The rod carries thrust from an air cylinder's piston to its tool plate. Datum: the front end, which butts on the plate; positions are with the cylinder retracted.
- Plate screw: M4, reaching 6.9 mm in.
- Seal wiper starts at 4.8 mm; the seal's free lip is 7.6 mm across, and the rod's front end is pushed through it at assembly.
- Plain bush, 8 mm bore, from 9 to 17 mm. Stroke 25 mm forward, at 500 mm/s; the end cushions give up to 0.6 mm more at each stop.
- The rear end bears at 46 mm on the floor of the piston's 8 mm socket, 2.8 mm deep. An M4 screw reaches 5.5 mm in. The joint must hold 10 bar; use an O-ring 6 x 1.
- Both screws are tightened to 3 N m while a 7 mm spanner holds the rod near its front end. For the plate screw, the spanner works in the 4.7 mm gap behind the plate.
- Stop load 1.1 kN either way. 10,000 a year.

Most of this rod is a running surface for a lip seal and a bush, so it is turned from 303 stainless steel, then ground to 7.98 mm and polished. The length is 46 mm, from plate to socket floor.

The front has a 20° nose that shrinks to 7.25 mm, smaller than the seal's lip. Two flats, 7 mm apart, start at the same end. They run out in a 4 mm radius and end at 4.7 mm, just ahead of the wiper at rest, so no sharp step cuts the lip when the rod is fitted. A full blow on the rear cushion takes their ends 0.5 mm under the wiper, so the edges there must be polished smooth too; the lip that holds the air touches the rod only from 7.3 mm and stays on the full round. The flats have their full depth for 2.8 mm, so the plate screw needs a thin spanner, 3 mm at most, though the gap is 4.7 mm.

At the rear, a groove 6.4 mm in diameter squeezes the O-ring's 1 mm cord by 20 % in the socket. This is the weakest section: round the M4 thread it leaves 19.6 mm², where the 1.1 kN blow adds 56 MPa to the screw's clamping stress. Both ends are tapped 12 mm deep.

The part in FreeCAD (millimetres):

```python
"""Piston rod. z = 0 is the front end, and the rod runs down from it: a place 9 mm behind the front is at z = -9."""

import math
import FreeCAD as App
import Part
from FreeCAD import Vector

BARREL_L = 38
COVER_T = 11
PLATE_T = 6
PLATE_GAP = 4.7
M4 = (4, 0.7)
THREAD_LEAD = 0.2
SPIGOT_L = 2.8
GLAND_W = 1.2
DRILL_POINT = 118
ROD_D = 8
ROD_PLAY = 0.02  # off each shaft, for its bush or bore
ROD_LEAD_ANGLE = 20  # of the nose, whose end is smaller than the rod seal's lip
ROD_LEAD = 1
ROD_FLATS = 7  # for an ISO 691 spanner
ROD_FLATS_L = 2.8
ROD_RAMP_R = 4  # the flats run out in this radius, which lifts the rod seal's lips
ROD_GLAND_D = 6.4  # groove for a metric O-ring 6 x 1
ROD_GLAND_LAND = 0.8
ROD_BREAK = 0.2
ROD_TAPPED = 12
ROD_DRILLED = 14
PISTON_FLANGE = 0.7
PISTON_GROOVE_W = 2.7
ROD_SOCKET_DEPTH = 2.8  # the rod's end bears on the floor of this socket
HUB_L = 1
DISC_FLANGE = 0.6  # the rear wall of the groove for the piston's own seal
WEAR_SEAT_W = 1.5
DISC_RIM_T = 0.5
DISC_STEP = 1.3
CUSHION_T = 2.2
CUSHION_ROOM = 0.7  # before metal meets metal; the rated blow at 10 bar takes 0.6 of it
ROD_SLOPE = math.tan(math.radians(ROD_LEAD_ANGLE))
COVER_L = COVER_T + SPIGOT_L
FRONT_RECESS_DEPTH = CUSHION_T - CUSHION_ROOM
REAR_RECESS_DEPTH = FRONT_RECESS_DEPTH + DISC_STEP
REAR_FLOOR = COVER_L - REAR_RECESS_DEPTH
PISTON_SPLIT = PISTON_FLANGE + PISTON_GROOVE_W
DISC_L = DISC_FLANGE + WEAR_SEAT_W + DISC_RIM_T + DISC_STEP
FRONT_Y = PLATE_T + PLATE_GAP
BARREL_Y = FRONT_Y + COVER_T
REAR_Y = BARREL_Y + BARREL_L + COVER_T
DISC_Y = REAR_Y - REAR_FLOOR - CUSHION_T
SPLIT_Y = DISC_Y - DISC_L
PISTON_Y = SPLIT_Y - PISTON_SPLIT
ROD_L = PISTON_Y - HUB_L + ROD_SOCKET_DEPTH - PLATE_T


def turned(outline):
    """The solid of revolution about Z of an outline of (radius, z) points."""
    points = [Vector(x, 0, z) for x, z in outline]
    face = Part.Face(Part.makePolygon(points + points[:1]))
    return face.revolve(Vector(0, 0, 0), Vector(0, 0, 1), 360)


def drill_point(d):
    return d / 2 / math.tan(math.radians(DRILL_POINT / 2))


def tapped_hole(thread, tapped, drilled, lead=THREAD_LEAD):
    """A blind thread from z = 0 downward, with the tap drill's hole below it."""
    r, core = thread[0] / 2, (thread[0] - thread[1]) / 2
    return turned([(0, 0), (r + lead, 0), (r, -lead), (r, -tapped), (core, -tapped), (core, -drilled), (0, -drilled - drill_point(2 * core))])


def underside(depth):
    """The placement at that depth from which holes run upward."""
    return App.Placement(Vector(0, 0, -depth), App.Rotation(Vector(1, 0, 0), 180))


r, gland = (ROD_D - ROD_PLAY) / 2, ROD_GLAND_LAND - ROD_L
rod = turned([(0, 0), (r - ROD_LEAD * ROD_SLOPE, 0), (r, -ROD_LEAD), (r, gland + GLAND_W), (ROD_GLAND_D / 2, gland + GLAND_W),
              (ROD_GLAND_D / 2, gland), (r, gland), (r, ROD_BREAK - ROD_L), (r - ROD_BREAK, -ROD_L), (0, -ROD_L)])

inner, outer = ROD_FLATS / 2, ROD_FLATS / 2 + 2 * ROD_RAMP_R
a = Vector(inner, -ROD_D, ROD_FLATS_L)
b = Vector(inner, -ROD_D, -ROD_FLATS_L)
c = Vector(outer, -ROD_D, -ROD_FLATS_L)
d = Vector(outer, -ROD_D, ROD_FLATS_L)
ramp = Part.Arc(b, Vector(inner + ROD_RAMP_R, -ROD_D, -ROD_FLATS_L - ROD_RAMP_R), c)
profile = Part.Wire([
    Part.LineSegment(a, b).toShape(),
    ramp.toShape(),
    Part.LineSegment(c, d).toShape(),
    Part.LineSegment(d, a).toShape(),
])
flat = Part.Face(profile).extrude(Vector(0, 2 * ROD_D, 0))
rod = rod.cut(flat).cut(flat.mirror(Vector(0, 0, 0), Vector(1, 0, 0)))

hole = tapped_hole(M4, ROD_TAPPED, ROD_DRILLED)
rod = rod.cut(hole).cut(hole.transformed(underside(ROD_L).toMatrix()))

result = rod
Part.show(result)
```
